Two of these hold a paperback in a robot's parallel gripper. Both are the same piece, one turned by 180° about the gripper's axis.

Datum: gripping face x = 0, with the book toward −x; jaw's mounting face z = 0; middle of the gripping face y = 0.
- Jaw: mounting face 18 × 24 mm about (−9, −20), two M4 threads at y = −13 and −27.
- The fingers must close until their gripping faces touch, although the jaws lie side by side.
- Grip at least 20 mm of the book's height over 70 mm of its width, without marking the cover, and give its edge a ledge.
- Squeeze: up to 70 N on a finger.
- Nothing may stand proud under the book.
- Light weight; it counts against the payload.
- 6,000 a year.

An L does both jobs: a foot screwed to the jaw, which is also the ledge, and a blade that grips. The L is the same all along, so it comes as an extruded 6061 section, sawn to 76 mm. Only the step and the holes are milled.

The blade ends 36 mm above the jaw and is 9 mm thick, with a lead-in at its tip. That leaves 23 to 24 mm of flat gripping height. The foot is 9 mm thick and reaches 17 mm under the book.

Two such feet would collide before the faces met. So the foot is cut away over half the width, and there the blade starts 11 mm above the jaw. The other finger's foot passes beneath it.

The M4 heads sink into counterbores, 8 mm wide and 4.5 deep. Beside them 21.5 mm of full-thickness foot is left in all: 70 × 36 / (21.5 × 9² / 6) = 9 MPa, which is low for this alloy. The aluminium is bare, so whether it marks a pale cover is to be tested.

CAD program (build123d, mm):

```python
"""Finger. Half of its foot is stepped away, so that the two fingers pass each other."""

import functools
import math
from typing import NamedTuple
from build123d import *

LEAD_IN = 0.5
PITCH = {3: 0.5, 4: 0.7, 5: 0.8, 8: 0.75, 10: 1, 12: 1}  # from M8 on: the fine threads of fittings and connectors
CLEARANCE = {3: 3.4, 4: 4.5, 5: 5.5}


def polar(radius, angle, centre=(0, 0)):
    return centre[0] + radius * math.cos(math.radians(angle)), centre[1] + radius * math.sin(math.radians(angle))


def bolt_circle(pcd, count, start=0, centre=(0, 0)):
    return [polar(pcd / 2, start + 360 * k / count, centre) for k in range(count)]


FINGER, FINGER_FOOT, FINGER_PLAY, FINGER_EDGE = (36, 76, 9), 17, 1, 1  # the blade's length, width and thickness; how far its foot reaches under the book; room round the other finger's foot
JAW_AT = (-9, -20)
FINGER_SCREWS = 14
FINGER_SUNK = (8, 4.5)


class Holes(NamedTuple):
    """Holes of one size. They start at spots, and way points out of the metal."""

    spots: list
    way: Vector
    kind: str  # drilled, counterbored, reamed, tapped, tapped through, milled or bored (a fit, with a lead-in)
    size: float
    depth: float


def holes(plane, points, kind, size, depth, level=0, out=1):
    return Holes([plane.from_local_coords((p[0], p[1], level)) for p in points], plane.z_dir * out, kind, size, depth)


FINGER_HOLES = {
    "counterbores": holes(Plane.XY, bolt_circle(FINGER_SCREWS, 2, 90, JAW_AT), "counterbored", *FINGER_SUNK, FINGER[2]),
    "screw holes": holes(Plane.XY, bolt_circle(FINGER_SCREWS, 2, 90, JAW_AT), "drilled", CLEARANCE[4], FINGER[2] - FINGER_SUNK[1], FINGER[2] - FINGER_SUNK[1]),
}


def block(xs, ys, zs):
    (x0, x1), (y0, y1), (z0, z1) = sorted(xs), sorted(ys), sorted(zs)
    return Solid.make_box(x1 - x0, y1 - y0, z1 - z0, Plane((x0, y0, z0)))


def turned(profile):
    """The solid that a profile of (radius, z) sweeps about z."""
    return Solid.revolve(Face(Wire.make_polygon([(r, 0, z) for r, z in profile])), 360, Axis.Z)


def cut(*tools):
    add(list(tools), mode=Mode.SUBTRACT)


def core_drill(kind, size, depth):
    """Diameter and depth of the drill that goes before a tap or reamer."""
    return (size - 0.2, depth + 1) if kind == "reamed" else (size - PITCH[size], depth + 2 * PITCH[size])


@functools.cache
def hole_form(kind, size, depth):
    r = size / 2
    mouth = [(r + 3 * LEAD_IN, 2 * LEAD_IN), (r, -LEAD_IN)] if kind == "bored" else [(r, 0)]
    floor = [(r, -depth)]
    if kind in ("tapped", "reamed"):
        d, deep = core_drill(kind, size, depth)
        floor += [(d / 2, -depth), (d / 2, -deep), (0, -deep - 0.18 * d)]
    else:
        floor += [(0, -depth)]
    return turned([(0, mouth[0][1]), *mouth, *floor])


def drill(*patterns):
    """Cuts the patterns into the piece that is being built: seats first, then the small holes."""
    for kinds in (("bored", "counterbored"), ("milled",), ("drilled", "reamed", "tapped", "tapped through")):
        tools = [Plane(spot, z_dir=p.way) * hole_form(p.kind, p.size, p.depth) for p in patterns if p.kind in kinds for spot in p.spots]
        if tools:
            cut(*tools)


def finger_section():
    """The gripping face is x = 0."""
    (length, _, thick), c = FINGER, FINGER_EDGE
    return [(-FINGER_FOOT, 0), (thick, 0), (thick, length - c), (thick - c, length), (c, length), (0, length - 2 * c), (0, thick + c), (-c, thick), (-FINGER_FOOT, thick)]


_, width, thick = FINGER
with BuildPart() as part:
    with BuildSketch(Plane.XZ):
        Polygon(*finger_section(), align=None)
    extrude(amount=width / 2, both=True)
    cut(block((-FINGER_FOOT, thick), (-FINGER_PLAY / 2, width), (0, thick + FINGER_EDGE + FINGER_PLAY)))
    drill(*FINGER_HOLES.values())

result = part.part
```
